Lower half of the hub that holds two folding propeller blades on a motor; 4,000 a year. Take heights from the motor's seat.

The motor offers a 40 mm seat, a 22 mm pilot 2 high, and four M4 threads on a 22 mm square. On the pilot stand an 18 mm washer and the head of an M6 screw, up to 6.9, which need a way through. Around the seat its top lies 1 lower and must not be touched.

The blades pivot 32 either side of the axis. Each root is 30 across and 13 thick, its middle 16 up, with a 0.5 washer above and below. A hardened sleeve, 12 outside and 14.5 long, passes through with its top at 23. An M6 socket-head bolt from below (head 10 across, 6 high) clamps the sleeve against the upper half. A wave spring, 19 x 24 and 1.6 high when fitted, presses on the lower washer to give the pivot friction.

At 4,240 rpm each blade pulls outward with 4.4 kN, of which this half takes 2.0. It works in chemical spray.

The two blades pull against each other, so the part is mainly a tie between two pivots. A 5 mm plate in 6061 does it: 26 mm wide at the pivots, swelling to a 42 mm disc round the pilot. Beside the 22 mm pilot hole 20 x 5 = 100 mm² is left, so 2.0 kN gives 20 MPa. Corners of 8 mm radius lead the pull into the disc.

The heights follow from the blade's stack. A 26 mm boss rises to 7.4, where the spring sits. An 18.4 mm step inside the spring centres it and rises to 8.5, where the sleeve stands. The bolt therefore clamps the sleeve hard, while the spring alone sets the friction.

The bolt's head must not reach the motor. An 11 mm well, 6.2 deep, hides all 6 mm of it and leaves 2.3 mm of metal under the sleeve.

Seat, pilot, outline and holes are milled in one set-up, which keeps the pivots true to the motor. It is tumbled and anodised.

The model, in CadQuery:

```python
"""Lower propeller clamp, the blades' side up. The motor's seat lies at z = 72: take 72 off each z for the height above it."""

import cadquery as cq

SIDES = (1, -1)  # the two directions along an axis
HUB_D = 40
HUB_Z = 72
PILOT_D = 22
PROP_SCREW = 11
BLADE_PIVOT = 32
BLADE_Z = 88
BLADE_ROOT_T = 13
BLADE_WASHER = 0.5
SLEEVE_L, WAVE_SPRING = 14.5, (19, 24, 1.6)  # the blade bolt clamps the sleeve; the spring (bore, outside, fitted height) sets the blade's friction
LOWER_CLAMP_T = 5
CLAMP_BOSS = 26
BOLT_SEAT = 78.2
BOLT_WELL = 11
BOLT_HOLE = 6.1
CLEAR = {3: 3.4, 4: 4.5, 5: 5.5, 6: 6.6}

BLADE_ROOF = BLADE_Z + BLADE_ROOT_T / 2 + BLADE_WASHER
BLADE_FLOOR = BLADE_ROOF - SLEEVE_L
SPRING_FLOOR, SPRING_PILOT = BLADE_Z - BLADE_ROOT_T / 2 - BLADE_WASHER - WAVE_SPRING[2], WAVE_SPRING[0] - 0.6
BOLT_SPOTS = [(s * BLADE_PIVOT, 0) for s in SIDES]


def lower_clamp_plate():
    return (
        cq.Workplane("XY", origin=(0, 0, HUB_Z))
        .slot2D(2 * BLADE_PIVOT + CLAMP_BOSS, CLAMP_BOSS)
        .extrude(LOWER_CLAMP_T)
        .pushPoints([(0, 0)])
        .circle(HUB_D / 2 + 1)
        .extrude(LOWER_CLAMP_T)
        .edges("|Z")
        .filter(lambda e: 10 < abs(e.Center().x) < 20)
        .fillet(8)
    )


clamp = (
    lower_clamp_plate()
    .pushPoints(BOLT_SPOTS)
    .circle(CLAMP_BOSS / 2)
    .extrude(SPRING_FLOOR - HUB_Z)
    .pushPoints(BOLT_SPOTS)
    .circle(SPRING_PILOT / 2)
    .extrude(BLADE_FLOOR - HUB_Z)
    .pushPoints(BOLT_SPOTS)
    .circle(BOLT_WELL / 2)
    .cutBlind(BOLT_SEAT - HUB_Z)
    .pushPoints([(0, 0)])
    .circle(PILOT_D / 2)
    .cutBlind(LOWER_CLAMP_T)
    .pushPoints(BOLT_SPOTS)
    .circle(BOLT_HOLE / 2)
    .cutBlind(12)
    .rarray(2 * PROP_SCREW, 2 * PROP_SCREW, 2, 2)
    .circle(CLEAR[4] / 2)
    .cutBlind(LOWER_CLAMP_T)
)

result = clamp
```
